One of two arms that carry a drone's tilting camera tray, this one holds the bearing on the side away from the gear. It stands on the front face of an upright plate, where two M2.5 screws come through from behind, 6 mm above and 12 mm below the roll axis and 40.5 mm to the side. The tilt axis lies 35 mm ahead of the plate and 18 mm above the roll axis; its 684 bearing (4 x 9 x 4 mm) must be fitted from outside, with its outer face 43 mm to the side. The tray's cheek turns at 34 mm. Of the 12 N camera load, 6.4 N falls on this bearing, outdoors. The yearly need is 100.

A bearing seat that must stay square to the tray, and threads in a thin edge, call for metal. The arm is milled from aluminium plate and anodised.

At 5 mm thick it runs from 38 to 43 mm, 4 mm clear of the turning cheek. The bearing seat is bored 4 mm deep from the outer face, at 8.99 mm for a press fit. The last millimetre stays as a lip with a 7.4 mm hole, which stops the outer ring but leaves the inner ring free. The eye round the seat has a radius of 8 mm, so 3.5 mm of wall remains, and 3.3 mm where the upper straight edge leaves the arc.

The foot stands 30 mm high on the plate, with both threads in its edge, 6 mm deep. The load makes 6.4 × 35 = 224 N mm, which pulls the upper screw with only 9 N about the foot's lower end. An 11 mm hole in the middle saves weight where little stress runs.

The model, in FreeCAD:

```python
"""Right arm, drawn flat: x runs back to the plate's front face at x = 0, y runs up from the roll axis,
and z runs outward from the arm's inner face, which lies 38 mm to the side of that axis."""

import math

import FreeCAD as App
import Part
from FreeCAD import Vector

PITCH = {2: 0.4, 2.5: 0.45, 3: 0.5, 4: 0.7, 6: 1}
TILT_AHEAD = 35
TILT_RISE = 18
ROLL_TOP = 12
TILT_SEAT_D = 8.99
MOUTH = 0.3
TILT_BEARING = (4, 5.6, 9, 4)
ARM_T = 5
ARM_EYE_R = 8
ARM_LIP_D = 7.4
RIGHT_ARM_SCREWS = (6, -12)
ARM_THREAD = 6
RIGHT_ARM_FOOT = -18
ARM_WINDOW_D, ARM_WINDOW_AT = 11, (-17, 7)
X = Vector(1, 0, 0)


def tapped_hole(thread, depth, point, way):
    """A blind thread down from the point, against the way it faces, with its core hole."""
    hole = Part.makeCylinder(thread / 2, depth, point, -way)
    core = Part.makeCylinder((thread - PITCH[thread]) / 2, depth + 3 * PITCH[thread], point, -way)
    return hole.fuse(core)


side = 1
foot = [(-10, RIGHT_ARM_FOOT), (0, RIGHT_ARM_FOOT)]
screws = RIGHT_ARM_SCREWS

eye = Vector(-side * TILT_AHEAD, TILT_RISE, 0)
start = 90 - 10 * side
nose = [
    eye + Vector(math.cos(math.radians(a)), math.sin(math.radians(a)), 0) * ARM_EYE_R
    for a in (start, start + side * 155 / 2, start + side * 155)
]
edges = Part.makePolygon(
    [nose[2], *[Vector(side * y, z, 0) for y, z in foot], Vector(0, ROLL_TOP, 0), nose[0]]
).Edges
outline = Part.Wire([Part.Arc(*nose).toShape(), *edges])
arm = Part.Face(outline).extrude(Vector(0, 0, ARM_T))

corners = [
    e for e in arm.Edges
    if e.BoundBox.ZLength > ARM_T / 2 and abs(e.CenterOfMass.x) > 1 and e.CenterOfMass.y < 0
]
arm = arm.makeFillet(4, corners)

window = Part.makeCylinder(ARM_WINDOW_D / 2, ARM_T, Vector(side * ARM_WINDOW_AT[0], ARM_WINDOW_AT[1], 0))
lip = Part.makeCylinder(ARM_LIP_D / 2, ARM_T, eye)
seat = Part.makeCylinder(TILT_SEAT_D / 2, TILT_BEARING[3], eye + Vector(0, 0, ARM_T - TILT_BEARING[3]))
mouth = Part.makeCone(TILT_SEAT_D / 2, TILT_SEAT_D / 2 + MOUTH, MOUTH, eye + Vector(0, 0, ARM_T - MOUTH))
for tool in (window, lip, seat, mouth):
    arm = arm.cut(tool)
for z in screws:
    arm = arm.cut(tapped_hole(2.5, ARM_THREAD, Vector(0, z, ARM_T / 2), X * side))

result = arm.removeSplitter()
Part.show(result)
```
